- Carries the electrical devices inside a robot's control cabinet; 30 a year.
- Datum: the plate's centre, x to the right, y up.
- The cabinet has four M8 posts at x ±255, y ±260. They hold the plate 15 off the rear wall.
- The cabinet's front opening is 556 wide and 756 high. The plate goes in complete with its devices.
- Two device rails, 480 long, are fixed with M5 screws and nuts at x ±225, y 20 and 180.
- A circuit board stands on six M3 studs at x -114, 0 and 114, y -126 and -214.
- An M6 earth stud sits at x -200, y -100.
- The devices weigh about 4 kg. The robot shakes.
- Dry, but condensation is possible.

The plate has to pass the 556 mm opening, so it is 550 mm wide. It is 560 mm high, which leaves 20 mm beyond the post holes' centres on every side.

Four kilograms of devices ask little strength. The 3 mm thickness comes from the threads: it gives the board's M3 studs six turns, so they need no nuts behind. The rails' M5 screws do have nuts, for which the 15 mm behind the plate is enough.

Galvanised sheet needs no paint. The earth stud can therefore make contact with bare metal, and condensation does little harm. All holes are laser-cut in one go: 9 mm for the posts, 5.5 mm for the rails, 6.6 mm for the earth stud. Only the six M3 holes are tapped. The corners have a 5 mm radius, so they don't catch leads or hands.

CAD program (CadQuery, mm):

```python
"""Mounting plate."""

import cadquery as cq

SIDES = (1, -1)
CLEAR = {3: 3.4, 4: 4.5, 5: 5.5, 6: 6.6, 8: 9, 10: 11, 12: 13.5, 16: 17.5}


def corners(a, b):
    return [(i * a, j * b) for i in SIDES for j in SIDES]


PANEL = (550, 560, 3)
PANEL_BOLTS = corners(255, 260)
DIN_ZS = (180, 20)
DIN_SCREW = 225
EARTH_PLATE = (-200, -100)
BOARD_Z = -170
BOARD_HOLES = [(x, y) for x in (-114, 0, 114) for y in (44, -44)]


def shifted(at, spots):
    return [(at[0] + a, at[1] + b) for a, b in spots]


DIN_SCREWS = [(side * DIN_SCREW, z) for z in DIN_ZS for side in SIDES]

result = (
    cq.Workplane("XY")
    .box(*PANEL, centered=(True, True, False))
    .edges("|Z")
    .fillet(5)
    .faces(">Z")
    .workplane(origin=(0, 0, 0))
    .pushPoints(PANEL_BOLTS)
    .hole(CLEAR[8])
    .pushPoints(DIN_SCREWS)
    .hole(CLEAR[5])
    .pushPoints([EARTH_PLATE])
    .hole(CLEAR[6])
    .pushPoints(shifted((0, BOARD_Z), BOARD_HOLES))
    .hole(3)
)
```
